- Joins a toy robot's tyre and outer wheel disc to the drive shaft. The robot balances by small reversals of its wheels, so play on the shaft is unwelcome.
- Positions along the axle, in mm, from the root of the shaft's hexagon, outward positive.
- Shaft: hexagon 8 across flats at 0, tapering 0.6° a side to its end at 5.5. Behind it the shaft is round, 9.4 across. The end takes a 2.2 tapping screw, and carries a moulding stub up to 0.5 high between 4.2 and 7.7 across.
- Tyre: soft, 6 wide, 67.6 bore, 76 outside.
- Disc: rests at 6.2, 72 across, hollow to 9.7 at its centre. Four hooks, 5 wide, at 90°; outer faces at radius 32.9, with 0.7 barbs that catch at 0.05 and tips at −1.3.
- Robot's body: fixed, ends at −1.9.
- Loads: 0.06 N m at stall, and a 70 N outward pull in a safety test.
- Two per robot, 200,000 a year.

Play is the first concern, so the socket is 7.92 mm across flats and presses onto the 8 mm hexagon. One screw seats it on the shaft's end and holds the outward pull. A ring groove, 0.5 mm deep, clears the moulding stub, so the hub seats flat.

It is an ABS moulding: a 1.2 mm flange, a barrel for the tyre and a central boss of 12.4 mm. The barrel is 69 mm across, so the tyre is stretched by 2% and grips. The flange, 72 mm across, keeps the tyre from creeping inward, and the disc closes the other side. The flange's inner face lies at −1, which leaves 0.9 mm to the body.

Four notches through the flange let the disc's hooks catch under the barrel's end, with 0.5 mm of overlap. They also let the mould form that catch without slides.

Four ribs, 1 mm thick, tie boss to barrel. Between them are four 17 mm holes, which save plastic where the ribs do the work.

The model, in CadQuery:

```python
"""Wheel hub. Z runs outward along the axle; the root of the shaft's hexagon, the brief's 0, lies at z = 55."""

import math
import cadquery as cq

WALL = 1.5
DRAFT = 0.6
CLEAR = 2.4
BOSS_D = 4.6
GATE_STUB = 0.5
OUTER_JOURNAL = 9.4
HEX, HEX_Z, HEX_END, HEX_PRESS = 8, 55, 60.5, 0.08
HUB_Z = 54
TYRE_Z = 55.2
TYRE_W = 6
TYRE_SEAT = 34.5
DISC_Z = TYRE_Z + TYRE_W
DISC_R = 36
SNAPS = 4
SNAP_W = 5
SNAP_R = 32.9


def slope(degrees):
    return math.tan(math.radians(degrees))


# Disc, tyre seat and central boss in one profile
top = HEX_END + WALL
boss_r = OUTER_JOURNAL / 2 + WALL
rim_grow = TYRE_W * slope(1.2)
hub = (
    cq.Workplane("XZ")
    .polyline([
        (0, HUB_Z),
        (DISC_R, HUB_Z),
        (DISC_R, TYRE_Z),
        (TYRE_SEAT + rim_grow, TYRE_Z),
        (TYRE_SEAT, DISC_Z),
        (SNAP_R + 0.2 + rim_grow, DISC_Z),
        (SNAP_R + 0.2, TYRE_Z),
        (boss_r + (top - TYRE_Z) * slope(DRAFT), TYRE_Z),
        (boss_r, top),
        (0, top),
    ])
    .close()
    .revolve(360, (0, 0, 0), (0, 1, 0))
)

# Ribs, 28.2 by 1 at their top
rib_grow = 2 * 4 * slope(DRAFT)
ribs = (
    cq.Workplane("XY", origin=(0, 0, TYRE_Z - 0.5))
    .polarArray(19.7, 45, 360, 4)
    .rect(28.2 + rib_grow, 1 + rib_grow)
    .extrude(4, taper=DRAFT)
)
hub = hub.union(ribs)

# Openings in the disc
disc_plane = cq.Workplane("XY", origin=(0, 0, HUB_Z))
snap_slots = (
    disc_plane.polarArray(SNAP_R + 1, 0, 360, SNAPS)
    .rect(7, SNAP_W + 0.6)
    .extrude(TYRE_Z - HUB_Z)
)
windows = (
    disc_plane.polarArray(18.5, 0, 360, SNAPS)
    .circle(8.5)
    .extrude(TYRE_Z - HUB_Z)
)
hub = hub.cut(snap_slots).cut(windows)

# Pressed onto the hexagon until it seats on its end, so that it turns without play
hexagon = (
    cq.Workplane("XY", origin=(0, 0, HEX_Z))
    .polygon(6, (HEX - HEX_PRESS) / math.cos(math.radians(30)))
    .extrude(HEX_END - HEX_Z, taper=DRAFT)
)
journal_r = (OUTER_JOURNAL + 0.15) / 2
journal_z = HEX_Z + 0.3
bore = (
    cq.Workplane("XZ")
    .polyline([
        (0, journal_z - 2),
        (journal_r + 2 * slope(DRAFT), journal_z - 2),
        (journal_r, journal_z),
        (CLEAR / 2, journal_z),
        (CLEAR / 2, HUB_Z + 10),
        (0, HUB_Z + 10),
    ])
    .close()
    .revolve(360, (0, 0, 0), (0, 1, 0))
)
gate_recess = (
    cq.Workplane("XY", origin=(0, 0, HEX_END))
    .circle((HEX - 0.3) / 2)
    .circle((BOSS_D - 0.4) / 2)
    .extrude(GATE_STUB)
)
hub = hub.cut(hexagon).cut(bore).cut(gate_recess)

result = hub
```
